- Bottom cover of a robot's forearm, which swings over a game board.
- Datum: upright elbow axis, x along the forearm; z from the table.
- It closes a shell with these inner walls: a heel of radius 21.2 about the datum; a shank from y -61.2 to -26.8; a 45° cheek, tangent to the heel and rounded into the shank's front with a radius of 48.2; and a rear wall from the heel to (31.7, -26.8). These sizes hold at z 69; from there up, all the walls lean inward by 1°.
- The shell's lower edge is at z 70 under the heel and z 91 under the shank. It rises between x 37.5 and 59, with rounds of 18. The cover should lie flush with it.
- Posts with M3 threads face down at (16.5, -7), z 73.8, and at (82, -44) and (141, -44), z 94.8.
- A round sleeve, radius 17.8, hangs through at (174, -44).
- A cable sags to z 72.1 in the heel.
- Handled by children; 30,000 a year.

The cover has to follow an edge that climbs 21 mm, so a flat sheet will not do. I mould it in ABS as an even skin, 1.8 mm thick, with the same sweep as the shell's edge. Its top in the heel is at z 71.8, just under the cable.

All round it stays 0.2 mm inside the shell's walls, so it drops in from below. Toward the pickup it ends at x 162, with a bite of radius 18 that clears the sleeve by 0.2 mm.

Three cups reach up to the posts, one in the heel and two along the shank. Each has a recess 2 mm deep, which keeps the screw's head off a child's fingers, and 1.8 mm of plastic under that head. The step in height stiffens the skin, so I add no ribs.

The part in OpenSCAD (millimetres):

```openscad
// Forearm floor.

$fn = 96;
eps = 0.01;

COVER = 1.8; // arm mouldings
DRAFT = 1;
GAP = 0.2; // between mouldings
// from the elbow to the pickup, along and across the forearm
FOREARM = 174;
FOREARM_OFFSET = 44;
CLEAR = 3.4;
RECESS_D = 6.6; // takes the head of an M3 or ST2.9 screw
ARM_R = 23;
FLOOR_CUP_H = 3.8;
FLOOR_RECESS = 2;
FOREARM_R = 19;
FOREARM_Z = 91;
FOREARM_CORNER = 50;
HEEL_Z = 70;
HEEL_X = 33;
// the underside rises from the heel between these
SWEEP_X = [37.5, 59];
SWEEP_R = 18;
HEEL_SCREW = [16.5, -7];
FOREARM_FLOOR_SCREWS = [[82, -FOREARM_OFFSET], [141, -FOREARM_OFFSET]];
SLEEVE_R = 17.5;

PICKUP = [FOREARM, -FOREARM_OFFSET];
FLOOR_END = FOREARM - 12;

FOREARM_POSTS = [
    [HEEL_SCREW, HEEL_Z],
    for (place = FOREARM_FLOOR_SCREWS) [place, FOREARM_Z]
];

function polar(radius, angle) = radius * [cos(angle), sin(angle)];

function arc(centre, radius, from, to, steps) =
    [for (i = [0:steps]) centre + polar(radius, from + (to - from) * i / steps)];

function reversed(points) = [for (i = [len(points) - 1:-1:0]) points[i]];

// A boss or a core pin, d across at its tip and wider toward its root.
module peg(d, root_z, tip_z, angle = DRAFT) {
    translate([0, 0, root_z])
        cylinder(h = tip_z - root_z, r1 = d / 2 + (tip_z - root_z) * tan(angle), r2 = d / 2);
}

module rod(d, z0, z1) {
    peg(d, z0, z1, 0);
}

// The heel round the elbow and the shank out toward the pickup, counterclockwise.
function forearm_plan(inset) =
    let (
        r = ARM_R - inset,
        half = FOREARM_R - inset,
        front = -FOREARM_OFFSET - half,
        rear = -FOREARM_OFFSET + half,
        cheek = -r * sqrt(2), // the cheek runs at 45 degrees, tangent to the heel
        corner = FOREARM_CORNER - inset,
        bend = cheek - front + corner * tan(22.5),
        reach = atan2(FOREARM_R - FOREARM_OFFSET, HEEL_X)
            + acos(ARM_R / norm([HEEL_X, FOREARM_R - FOREARM_OFFSET])),
        tangent = polar(r, reach),
        crook = [tangent[0] + (tangent[1] - rear) * tan(reach), rear]
    )
    concat(
        arc([bend, front + corner], corner, 225, 270, 24),
        [[FLOOR_END, front], [FLOOR_END, rear], crook],
        arc([0, 0], r, reach, 225, 72)
    );

// The plan at z0, drawn up to z1, and narrowing on the way by the draft angle.
module drafted_plan(inset, z0, z1) {
    bottom = forearm_plan(inset);
    top = forearm_plan(inset + (z1 - z0) * tan(DRAFT));
    n = len(bottom);
    polyhedron(
        points = concat(
            [for (p = bottom) [p[0], p[1], z0]],
            [for (p = top) [p[0], p[1], z1]]
        ),
        faces = concat(
            [[for (i = [0:n - 1]) i]],
            [[for (i = [n - 1:-1:0]) n + i]],
            [for (i = [0:n - 1]) [i, n + i, n + (i + 1) % n]],
            [for (i = [0:n - 1]) [i, n + (i + 1) % n, (i + 1) % n]]
        )
    );
}

// The line (x, z) of the forearm's swept underside, when that is raised by lift.
function underside(lift = 0) =
    let (
        rise = atan2(FOREARM_Z - HEEL_Z, SWEEP_X[1] - SWEEP_X[0]),
        run = SWEEP_R * tan(rise / 2)
    )
    concat(
        [[-80, HEEL_Z + lift]],
        arc([SWEEP_X[0] - run, HEEL_Z + SWEEP_R], SWEEP_R - lift, 270, 270 + rise, 24),
        arc([SWEEP_X[1] + run, FOREARM_Z - SWEEP_R], SWEEP_R + lift, 90 + rise, 90, 24),
        [[260, FOREARM_Z + lift]]
    );

// A cup on a floor whose underside is at z.
module floor_cup(z) {
    peg(RECESS_D + 3, z + 1, z + FLOOR_CUP_H);
}

// The hole that takes a screw and its head.
module floor_hole(z) {
    peg(RECESS_D, z - eps, z + FLOOR_RECESS);
    rod(CLEAR, z, z + FLOOR_CUP_H + eps);
}

difference() {
    union() {
        difference() {
            intersection() {
                drafted_plan(COVER + GAP, HEEL_Z - 1, FOREARM_Z + 5);
                rotate([90, 0, 0])
                    linear_extrude(height = 260, center = true)
                        polygon(concat(underside(), reversed(underside(COVER))));
            }
            translate(PICKUP)
                rod(2 * SLEEVE_R + 1, FOREARM_Z - 1, FOREARM_Z + 5);
        }
        for (post = FOREARM_POSTS)
            translate(post[0])
                floor_cup(post[1]);
    }
    for (post = FOREARM_POSTS)
        translate(post[0])
            floor_hole(post[1]);
}
```
